This half of a single-use syringe filter takes sample from a Luer lock syringe and spreads it over a membrane. Heights run from the socket's mouth, z = 0.

- Syringe, ISO 80369-7: 6% female cone, 4.270 to 4.315 mm at the mouth, 7.5 deep or more; two lugs 7.73 to 7.83 across, right hand, lead 5; barrel 6.73 at most.
- PP outlet half: flat face lands at z = 11.3. Its edge is 27.3 across up to z = 11.7, then 28.47, widening 1° a side to z = 13.1. The joint is permanent, with no added substance.
- Membrane: 26.4 across, 0.15 thick, sealed to that face outside 24.8.
- PP rim: moulded on later, 33 across, z = 9.4 to 14.2, lower opening 29.

Loads: 5.5 bar, 340 N parting the halves, 35 N pull on the lugs. It meets water, dilute alcohol and one 121 °C autoclave run. Make 5 million a year, without unscrewing moulds.

The outlet half is PP and nothing may be added to the joint, so I injection-mould this half in medical PP and weld it by ultrasound. The collar's bore starts at 28.1 mm with the same 1° draft, so 0.36 mm of diameter melts over 1.1 mm of depth. Above it a 0.5 mm pilot centres the outlet. A stop ring at z = 11.3 ends the weld, with a half-round flash groove outside it.

The seat lies 0.11 mm below the stop and squeezes the membrane's edge by 0.04 mm. Further in, the ribs stand 0.1 mm clear, so sample reaches the whole open face through ring grooves and eight radial channels. Two crossed bars break the jet from the port.

The socket is 10 mm deep. Its cone is 4.3 mm projected to the mouth and starts at 4.27 mm, behind a 0.5 mm lead-in. The lugs are short thread pieces, 3.1 mm wide, which two slides can release. Under the grooves the disc keeps at least 2 mm against bending. A bevel from 27 to 29 mm gives the rim's mould a face to shut on.

The model, in CadQuery:

```python
"""Inlet half. Origin: the middle of the socket's mouth."""

import cadquery as cq
from math import radians, tan

DRAFT = tan(radians(1))
LUER_TAPER = 0.06  # on the diameter
SOCKET_D = 4.3  # female Luer lock, at its mouth
SOCKET_DEPTH = 10
SOCKET_LEAD_IN = 0.5
BARREL_D = 6.4
LUG_SPAN = 7.78
LUG_WIDTH = 3.1
LUG_CREST = 1  # thickness of the crest at the lug's square end
LUG_FLANK = 27.5
LUG_LEAD = 5  # right hand, two starts
MEMBRANE_D = 26.4  # the disc of the nominal 30 mm size
MEMBRANE_T = 0.15
PINCH = 0.04  # the seat's squeeze, set by the weld's stop and drawn into the membrane
SEAT_PLAY = 0.3  # on the membrane's diameter
RIB_CLEARANCE = 0.1  # lets the sample reach the whole membrane
STOP_Z = 11.3  # the halves land on each other here
STOP_WIDTH = 0.3  # this ring also keeps flash from the membrane
TRAP_WIDTH = 0.4  # flash trap: a half-round groove in the inlet, under a rebate in the outlet
TRAP_HEIGHT = 0.4  # of the rebate
WELD_INTERFERENCE = 0.36  # on the diameter; the halves are drawn as moulded and overlap by what melts
WELD_DEPTH = 1.1
WELD_STEP = 0.15  # height of the sloping step on which the melt starts
PILOT_LENGTH = 0.5  # guides the outlet before it meets the step
PILOT_PLAY = 0.05  # a side
SEAT_D = MEMBRANE_D + SEAT_PLAY
STOP_D = SEAT_D + 2 * STOP_WIDTH
COLLAR_BORE = STOP_D + 2 * TRAP_WIDTH
OUTLET_D = COLLAR_BORE + WELD_INTERFERENCE
PILOT_D = OUTLET_D + 2 * PILOT_PLAY
WELD_TOP = TRAP_HEIGHT + WELD_DEPTH
COLLAR_HEIGHT = WELD_TOP + WELD_STEP + PILOT_LENGTH
OPEN_D = 24.8
RING_PITCH = 0.8
RING_COUNT = 13
GROOVE_WIDTH = 0.5
GROOVE_DEPTH = 0.3
GROOVE_SIDE = 65  # slope of the sides
CHANNEL_COUNT = 8
CHANNEL_WIDTH = 0.7
SUMP_D = 3.4
PORT_D = 3
PORT_DRAFT = 2  # degrees
RIM_LOWER_OPENING = 29
RIM_LOWER_LIP = 0.6
RIM_Z = 9.4
BARREL_LENGTH = 8
BARREL_ROOT_R = 0.8
DISC_D = 27  # a bevel leads from here to the rim's lower lip
DISC_EDGE_Z = 8.8
INLET_D = 31.6
FLANGE_CHAMFER = 0.5  # follows the rim's foot
COLLAR_TOP_D = 29.6
COLLAR_BEVEL = 0.85  # follows the rim's shoulder
CROSS_WIDTH = 0.5  # bars across the port
SEAT_Z = STOP_Z - MEMBRANE_T + PINCH
RIB_Z = STOP_Z - MEMBRANE_T - RIB_CLEARANCE
FLANGE_Z = RIM_Z + RIM_LOWER_LIP
INLET_PARTING_Z = FLANGE_Z + FLANGE_CHAMFER
COLLAR_Z = STOP_Z + COLLAR_HEIGHT


def joint_wall(diameter, height, base=STOP_Z):
    """(r, z) on a drafted wall of the shear joint, at a height above the stop, which lies at z = base."""
    return diameter / 2 + height * DRAFT, base + height


INLET_EDGE = [(RIM_LOWER_OPENING / 2, RIM_Z), (RIM_LOWER_OPENING / 2, FLANGE_Z),
              (INLET_D / 2 - FLANGE_CHAMFER, FLANGE_Z + ((INLET_D - RIM_LOWER_OPENING) / 2 - FLANGE_CHAMFER) * DRAFT),
              (INLET_D / 2, INLET_PARTING_Z),
              (INLET_D / 2 - (COLLAR_Z - COLLAR_BEVEL - INLET_PARTING_Z) * DRAFT, COLLAR_Z - COLLAR_BEVEL),
              (COLLAR_TOP_D / 2, COLLAR_Z), joint_wall(PILOT_D, COLLAR_HEIGHT)]


def make_flow_field():
    """The room of the sump, ring grooves and radial channels, rising from z = 0."""
    outer_ring = (OPEN_D - GROOVE_WIDTH) / 2
    sump = (
        cq.Workplane("XZ")
        .polyline([(0, 0), (SUMP_D / 2, 0),
                   (SUMP_D / 2 - GROOVE_DEPTH / tan(radians(GROOVE_SIDE)), GROOVE_DEPTH), (0, GROOVE_DEPTH)])
        .close()
        .revolve(360, (0, 0, 0), (0, 1, 0))
    )
    ring_section = (
        cq.Sketch()
        .push([(outer_ring - k * RING_PITCH, GROOVE_DEPTH / 2) for k in range(RING_COUNT)])
        .trapezoid(GROOVE_WIDTH, GROOVE_DEPTH, GROOVE_SIDE)
    )
    rings = cq.Workplane("XZ").placeSketch(ring_section).revolve(360, (0, 0, 0), (0, 1, 0))
    channel_section = (
        cq.Sketch()
        .push([(0, GROOVE_DEPTH / 2)])
        .trapezoid(CHANNEL_WIDTH, GROOVE_DEPTH, GROOVE_SIDE)
    )
    channel = cq.Workplane("YZ").placeSketch(channel_section).extrude(outer_ring)
    field = sump.union(rings)
    for k in range(CHANNEL_COUNT):
        field = field.union(channel.rotate((0, 0, 0), (0, 0, 1), k * 360 / CHANNEL_COUNT))
    return field


def make_lug():
    """A short piece of the Luer lock thread that rises to a square end on the +x axis."""
    root, crest = SOCKET_D / 2, LUG_SPAN / 2
    # Turned over, the helix runs down from the +x axis towards -y
    quarter_turn = cq.Wire.makeHelix(LUG_LEAD, LUG_LEAD / 4, crest).moved(
        cq.Location(cq.Vector(0, 0, 0), cq.Vector(1, 0, 0), 180))
    block = cq.Workplane("XY").box(LUG_SPAN, LUG_WIDTH, LUG_LEAD, centered=False).translate((0, -LUG_WIDTH, 0))
    return (
        cq.Workplane("XZ")
        .polyline([(root, -LUG_CREST), (crest, -LUG_CREST), (crest, LUG_CREST),
                   (root, LUG_CREST + (crest - root) * tan(radians(LUG_FLANK)))])
        .close()
        .sweep(quarter_turn, isFrenet=True)
        .intersect(block)
    )


field, lug = make_flow_field(), make_lug()
floor = RIB_Z - GROOVE_DEPTH

# Barrel, disc, collar with its pilot and weld face, flash trap, stop and seat
inlet = (
    cq.Workplane("XZ")
    .moveTo(*joint_wall(COLLAR_BORE, 0))
    .threePointArc(((COLLAR_BORE + STOP_D) / 4, STOP_Z - TRAP_WIDTH / 2), (STOP_D / 2, STOP_Z))
    .polyline([(SEAT_D / 2, STOP_Z), (SEAT_D / 2 - (STOP_Z - SEAT_Z) * DRAFT, SEAT_Z),
               (OPEN_D / 2 + RIB_CLEARANCE, SEAT_Z), (OPEN_D / 2, RIB_Z), (0, RIB_Z), (0, 0), (BARREL_D / 2, 0),
               (BARREL_D / 2, BARREL_LENGTH), (DISC_D / 2, DISC_EDGE_Z), *INLET_EDGE,
               joint_wall(PILOT_D, WELD_TOP + WELD_STEP), joint_wall(COLLAR_BORE, WELD_TOP)], includeCurrent=True)
    .close()
    .revolve(360, (0, 0, 0), (0, 1, 0))
    .edges(cq.selectors.NearestToPointSelector((0, 0, BARREL_LENGTH)))
    .fillet(BARREL_ROOT_R)
)

# Luer lock lugs
inlet = inlet.union(lug).union(lug.rotate((0, 0, 0), (0, 0, 1), 180))

# Female Luer socket
socket = (
    cq.Workplane("XZ")
    .polyline([(0, 0), (SOCKET_D / 2 + SOCKET_LEAD_IN, 0),
               ((SOCKET_D - SOCKET_LEAD_IN * LUER_TAPER) / 2, SOCKET_LEAD_IN),
               ((SOCKET_D - SOCKET_DEPTH * LUER_TAPER) / 2, SOCKET_DEPTH), (0, SOCKET_DEPTH)])
    .close()
    .revolve(360, (0, 0, 0), (0, 1, 0))
)
inlet = inlet.cut(socket)

# Grooves and channels spread the sample
inlet = inlet.cut(field.rotate((0, 0, 0), (1, 0, 0), 180).translate((0, 0, RIB_Z)))

# Port, quartered by two crossed bars
port_section = (
    cq.Sketch()
    .circle(PORT_D / 2)
    .rect(SUMP_D, CROSS_WIDTH, angle=45, mode="s")
    .rect(SUMP_D, CROSS_WIDTH, angle=-45, mode="s")
    .clean()
)
port = (
    cq.Workplane(cq.Plane(origin=(0, 0, floor), xDir=(1, 0, 0), normal=(0, 0, -1)))
    .placeSketch(port_section)
    .extrude(floor - SOCKET_DEPTH, taper=PORT_DRAFT)
)
inlet = inlet.cut(port)

result = inlet
```
